From a boat or a crane, the dark stern of a robot just under the surface is hard to make out. Its rear deck is to carry two bright marks, one on each side, that show where the stern is and which way it points. The deck is 3 mm painted aluminium sheet, with two 4.5 mm holes for each mark, 300 mm apart across the robot; M4 × 12 screws come up from below. Ropes drag over the deck, and the colour must outlast scrapes and long soaking. Four are needed a year.

Paint or tape would scrape off under the ropes, so the colour has to go right through. Yellow acetal does that; it takes up little water and can't corrode against the aluminium.

Each mark is a bar 400 mm long and 66 mm wide with fully round ends, large enough to read from above and without corners for a rope to catch. The long side lies across the robot, so the pair draws a broken line along the stern.

It is cut from 15 mm sheet. That thickness allows two blind M4 threads, 10 mm deep, in the underside. The screws reach 9 mm into them past the deck, and the top stays whole. A CNC router cuts the outline and drills for the threads with stock cutters, which suits four pieces a year. A laser is no choice here: in acetal this thick it leaves a tapered, melted edge, and the fumes are formaldehyde.

The model, in CadQuery:

```python
"""Marker."""

from math import radians, tan
import cadquery as cq

SIGNS = (1, -1)  # right, then left
G3_8, G1_2, G3_4, G1, G3 = 16.662, 20.955, 26.441, 33.249, 87.884  # ISO 228 pipe threads
PITCH = {4: 0.7, 5: 0.8, 6: 1, 8: 1.25, 10: 1.5, 12: 1.75, 16: 2, 20: 2.5, 24: 3, G3_8: 1.337, G1_2: 1.814, G3_4: 1.814, G1: 2.309, G3: 2.309}
CORE = {4: 3.3, 5: 4.2, 6: 5, 8: 6.8, 10: 8.5, 12: 10.2, 16: 14, 20: 17.5, 24: 21, G3_8: 15, G1_2: 19, G3_4: 24.5, G1: 30.5}
MARKER = (400, 66, 15)
MARKER_SCREWS = 300


def tap(body, d, depth, places):
    """Blind threads, drilled three pitches deeper."""
    core = CORE[d] / 2
    drilled = depth + 3 * PITCH[d]
    tip = drilled + core / tan(radians(59))
    hole = (
        cq.Workplane("XZ")
        .polyline([(0, 0), (d / 2, 0), (d / 2, depth), (core, depth), (core, drilled), (0, tip)])
        .close()
        .revolve(360, (0, 0), (0, 1))
    )
    for x, y in places:
        body = body.cut(hole.translate((x, y, 0)))
    return body


MARKER_POINTS = [(s * MARKER_SCREWS / 2, 0) for s in SIGNS]

marker = cq.Workplane("XY").slot2D(*MARKER[:2]).extrude(MARKER[2])
marker = tap(marker, 4, 10, MARKER_POINTS)

result = marker
```
